Two hoses carry suction from a steel air box to the pad of a vacuum lifter. This part is the hose connection on the box; each box has two, 80 a year in all.

Datum: the point where the part's axis leaves the box, measured outwards along that axis.
- The box is steel, 4.76 mm thick. The axis leaves through a rounded lower edge at a slant, so the 25.5 mm hole's rim lies anywhere from 6 mm outside the datum to 19 mm inside.
- Joined to the box airtight, from outside.
- Hose cuff: rubber, 25.4 mm bore, pushed on 24 mm; its mouth must stay clear of the joint.
- Hose clip: 9 mm wide, centred 23 mm out.
- The hose is tugged whenever the pad tilts; it must not slip off.
- Vacuum 55 kPa.

The slanting hole decides the length inside. Its deepest edge is 19 mm in, so the tube goes in 24 mm and passes it everywhere by almost 5 mm or more. Outside it stands 38 mm. The cuff covers the last 24 mm, which leaves 14 mm bare; the box's edge takes up to 6 mm of that, and the remaining 8 mm is room for the weld.

I turn it from S235 bar, which welds to the box without fuss. The outside is 25.4 mm for the cuff, the bore 21 mm. The 2.2 mm wall stands up to welding and still leaves a wide passage.

Near the mouth is a bead, 27 mm across, between 31 and 33 mm out. The clip ends at 27.5 mm, so it tightens the rubber behind the bead and the hose cannot creep off. From the bead the end tapers to 24.4 mm, to start the cuff.

The part in CadQuery (millimetres):

```python
"""Top nipple."""

import cadquery as cq

NIPPLE_D = 25.4
NIPPLE_BORE = 21
NIPPLE_BEAD = 27
TOP_NIPPLE_L, TOP_NIPPLE_IN = 38, 24
CHAMFER = 0.5

result = (
    cq.Workplane("XZ")
    .polyline([
        (NIPPLE_BORE / 2, -TOP_NIPPLE_IN),
        (NIPPLE_D / 2 - CHAMFER, -TOP_NIPPLE_IN),
        (NIPPLE_D / 2, -TOP_NIPPLE_IN + CHAMFER),
        (NIPPLE_D / 2, TOP_NIPPLE_L - 8),
        (NIPPLE_BEAD / 2, TOP_NIPPLE_L - 7),
        (NIPPLE_BEAD / 2, TOP_NIPPLE_L - 5),
        ((NIPPLE_D - 1) / 2, TOP_NIPPLE_L),
        (NIPPLE_BORE / 2, TOP_NIPPLE_L),
    ])
    .close()
    .revolve(360, (0, 0, 0), (0, 1, 0))
)
```
